Please design the last length of the tube that cools a freezer's chamber from outside its steel liner. Coordinates are in mm: x from the cabinet's middle, y back from its front, z up from the floor.

The tube starts in a coupling at (-0.5, 650.8, 790), running towards -x. It ends upright in an accumulator's socket at (110, 668, 1060), entered from below. Both sockets take an 8 mm tube. The liner's outer faces are at x = ±236.8 and y = 640.8, with upright corners of radius 16; its floor is at z = 362. The door frame's plastic ends at y = 36. Foam later fills the space out to x = ±307 and y = 711.

Cool both sides and the back from z = 790 down; the rows above are 135 apart. Liquid propane must stay low when the compressor stops. Pressure reaches 15 bar. Our bender takes 6 m. We need 3,000 a year.

Soft copper bends easily, brazes well and conducts heat. With a 0.7 mm wall, 15 bar gives 1.5 × 8 / (2 × 0.7) = 9 MPa.

I keep the 135 mm pitch, which puts rows at z = 790, 655, 520 and 385, the last 23 mm above the floor. The tube runs forward on one side, steps down and returns, then crosses the back to the other side. It turns at y = 70, well behind the door frame. The row at z = 385 covers only the -x side and the back as far as x = 34. On the +x side the lowest run is at z = 520, 158 mm above the floor; below it that wall has only its own steel and the sinking cold air to cool it, so measure the temperature there in the first cabinet.

All bends have a centreline radius of 20 mm, so the tube's inside lies on the liner's 16 mm corners and one bending tool does them all. Two 15° bends bring the start from the coupling to the liner. At the lowest row, two 45° bends lead the tube off the wall, and a riser climbs 675 mm to the accumulator. Liquid therefore collects in the low rows.

The developed length is 5.98 m, only 20 mm inside the bender's limit.

The part in build123d (millimetres):

```python
"""Evaporator tail."""

import math
from build123d import *

CUT = Mode.SUBTRACT
THIN = 0.8
ROOM_X = 236
ROOM_Y = (26, 640)
SOCKET = 10
EVAP_D, EVAP_R, EVAP_TOP, EVAP_PITCH, EVAP_ROWS, EVAP_FRONT = 8, 20, 1600, 135, 10, 70
FEED_X = 150
RISER_X = 110
POT_Z = 1050
EVAP_Y, SPLICE_ROWS, SPLICE_OFF, SPLICE_STOP = ROOM_Y[1] + THIN + EVAP_D / 2, (3, 6), 6, 1  # at its couplings the tube stands SPLICE_OFF clear of the liner
TUBE_WALL = 0.7
TAIL_Y = 668


def evaporator_paths():
    """Fed at the top, down the three walls, and up again to the accumulator, so that its low rows trap the liquid at a stop.
    The bender takes 6 m, so three lengths meet in two couplings, which are brazed and leak-tested on the bench"""
    x, y, z, hand = ROOM_X + THIN + EVAP_D / 2, EVAP_Y, EVAP_TOP, -1
    off = TAIL_Y - y  # its ends leave the wall at 45 degrees
    kink = [(30 + SPLICE_OFF / math.tan(math.radians(15)), y), (30, y + SPLICE_OFF), (SPLICE_STOP / 2, y + SPLICE_OFF)]
    paths = [[(FEED_X, TAIL_Y, z), (FEED_X - 35, TAIL_Y, z), (FEED_X - 35 - off, y, z)]]
    for row in range(1, EVAP_ROWS):
        above, z = z, z - EVAP_PITCH
        paths[-1] += [(hand * x, y, above), (hand * x, EVAP_FRONT, above), (hand * x, EVAP_FRONT, z), (hand * x, y, z)]
        if row in SPLICE_ROWS:
            paths[-1] += [(hand * u, v, z) for u, v in kink]
            paths.append([(-hand * u, v, z) for u, v in kink[::-1]])
        hand = -hand
    paths[-1] += [(RISER_X - 45 - off, y, z), (RISER_X - 45, TAIL_Y, z), (RISER_X, TAIL_Y, z), (RISER_X, TAIL_Y, POT_Z + SOCKET)]
    return paths


points = evaporator_paths()[2]
radius = EVAP_R
d = EVAP_D
wall = TUBE_WALL
square = False

with BuildPart() as pipe:
    with BuildLine() as path:
        FilletPolyline(*points, radius=radius)
    with BuildSketch(Plane(points[0], z_dir=Vector(points[1]) - Vector(points[0]))):
        Rectangle(d, d) if square else Circle(d / 2)
        if wall:
            Circle(d / 2 - wall, mode=CUT)
    sweep(path=path.line)

result = pipe.part
```
